The lowest tray of a serving trolley hangs by its rim over the robot's battery hatch. Design the fixed ledge that carries the rim at the sides and rear. Datum: the middle of the trolley's rear face; u runs forward.
- Tray: rim 460 x 410 mm, centred at u = 252.5. Its hanging body is 432 x 382 mm with 14 mm corners. With its load it weighs 112 N.
- Side rails: inner faces at y = ±215, tops flush with the ledge.
- A cross rail, 25 mm wide, lies under the ledge from u = 0 to 25.
- In front, a loose plate carries the rim. Its rear edge is at u = 451.5, notched to u = 470.5 between y = ±193 for the tray's body, and it must lift out freely.
- With the tray out, a hatch plate of 428 x 380 mm, centred at u = 246, comes up through the ledge.
- Wet cleaning. 300 a year.

What remains between the rails and the tray is a narrow U, open to the front. It is laser-cut in one piece from 1.5 mm DC01 and welded to the side rails and the rear cross rail. One piece keeps the three rim supports in a plane. The welded trolley is powder-coated, as bare DC01 would rust in wet cleaning.

The opening leaves 2 mm round the tray's body, with the same 14 mm corners. The side legs are 22 mm wide, and the rim overlaps them by 12 mm. The rear strip is 34.5 mm deep and rests on the cross rail. With the rails along their whole length the legs are only short ledges, so 1.5 mm carries 112 N without folded edges.

The opening is 386 mm wide and passes the 380 mm hatch plate. At the rear this plate starts 2.5 mm under the strip, so it is drawn slightly forward as it is lifted.

The legs end at u = 450, which leaves 1.5 mm to the loose plate.

The part in OpenSCAD (millimetres):

```openscad
// Bottom shelf: the ledge under the lowest tray's rim. Forward is -x, and the trolley's rear face is at x = -130, so u = -130 - x.
// The top face is at z = 0.

$fn = 96;

SHEET_T = 1.5;
HALF = 240;
POST = 25;
FRONT_X = -635;
REAR_X = -130;
POST_X = [FRONT_X + POST / 2, REAR_X - POST / 2];
RAIL_X = (POST_X[0] + POST_X[1]) / 2;
TRAY = [RAIL_X, 460];
TRAY_W = 410;
TRAY_RIM = 14;
TRAY_OPENING_R = 14;
NOSE_SEAM_X = -580;

function about(middle, pitch) = [middle - pitch / 2, middle + pitch / 2];

// A rectangle between two values on each axis of a sketch.
module panel(u, v, radius = 0) {
    translate([u[0] + radius, v[0] + radius])
        offset(r = radius)
            square([u[1] - u[0] - 2 * radius, v[1] - v[0] - 2 * radius]);
}

module shelf_outline(tray) {
    difference() {
        panel([NOSE_SEAM_X, REAR_X], about(0, 2 * (HALF - POST)));
        panel(about(tray[0], tray[1] - 2 * TRAY_RIM + 4), about(0, TRAY_W - 2 * TRAY_RIM + 4), TRAY_OPENING_R);
    }
}

translate([0, 0, -SHEET_T])
    linear_extrude(height = SHEET_T)
        shelf_outline(TRAY);
```
